Three motor speed controllers have to be carried side by side in a drone's hub and kept cool. Each is a finned case of 82 x 37 x 18 mm, 110 g, with a flat underside that sheds part of its heat.

Take the middle of the group as datum. The controllers lie with their long side in x, at y = -70, 0 and 70. Each has two M3 threads in its underside, at x = ±35. The carrier rests on four M3 standoffs at (±47, ±110), 20 mm above the hub's deck, and air moves through the open hub from below.

Posts and arm brackets nearby leave a space of 120 x 260 mm. The whole unit is loaded on the bench and then lowered in. We build 120 of these a year.

A flat plate can hold the controllers and spread their heat at once, so I make it of aluminium, 2 mm thick, with the cases lying on it in thermal paste. 5052 sheet is enough, since three controllers weigh only 330 g. Everything is in the outline, so it is cut by laser and needs no tool.

The plate measures 112 x 236 mm. That puts 9 mm of metal from each standoff's centre to the long edge and stays inside the space given.

Between the controllers I cut two openings of 82 x 23 mm, so air can rise past the sides of the cases. The middle strip that remains is 47 mm wide under a 37 mm case, and the outer ones are wider, which keeps each underside in full contact with at least 5 mm to spare on each side. All holes are 3.4 mm for M3. The black anodised surface also helps to radiate heat.

CAD program (FreeCAD, mm):

```python
"""Controller shelf. It spreads the heat of three speed controllers, which lie on it in thermal paste."""

import FreeCAD as App
import Part
from FreeCAD import Vector

SIDES = (-1, 1)
CLEAR = {3: 3.4, 4: 4.5, 5: 5.5, 6: 6.6}
DECK_T = 2
SHELF_W = 112
SHELF_L = 236
SHELF_POST_AT = (47, 110)
ESC_L = 82
ESC_W = 37
ESC_PITCH = 70
ESC_SCREW_X = 35


def corners(x, y):
    return [(i * x, j * y) for i in SIDES for j in SIDES]


def rounded_box(w, l, h, r, y=0, z=0):
    box = Part.makeBox(w, l, h, Vector(-w / 2, y - l / 2, z))
    return box.makeFillet(r, [e for e in box.Edges if e.BoundBox.ZLength > h / 2])


ESC_HOLES = [(s * ESC_SCREW_X, k * ESC_PITCH) for k in (-1, 0, 1) for s in SIDES]

shelf = rounded_box(SHELF_W, SHELF_L, DECK_T, 8)
cuts = [
    rounded_box(ESC_L, ESC_PITCH - ESC_W - 10, DECK_T + 2, 5, y=s * ESC_PITCH / 2, z=-1)  # cooling air
    for s in SIDES
]
for x, y in corners(*SHELF_POST_AT) + ESC_HOLES:
    cuts.append(Part.makeCylinder(CLEAR[3] / 2, DECK_T + 2, Vector(x, y, -1)))

result = shelf.cut(cuts)
Part.show(result)
```
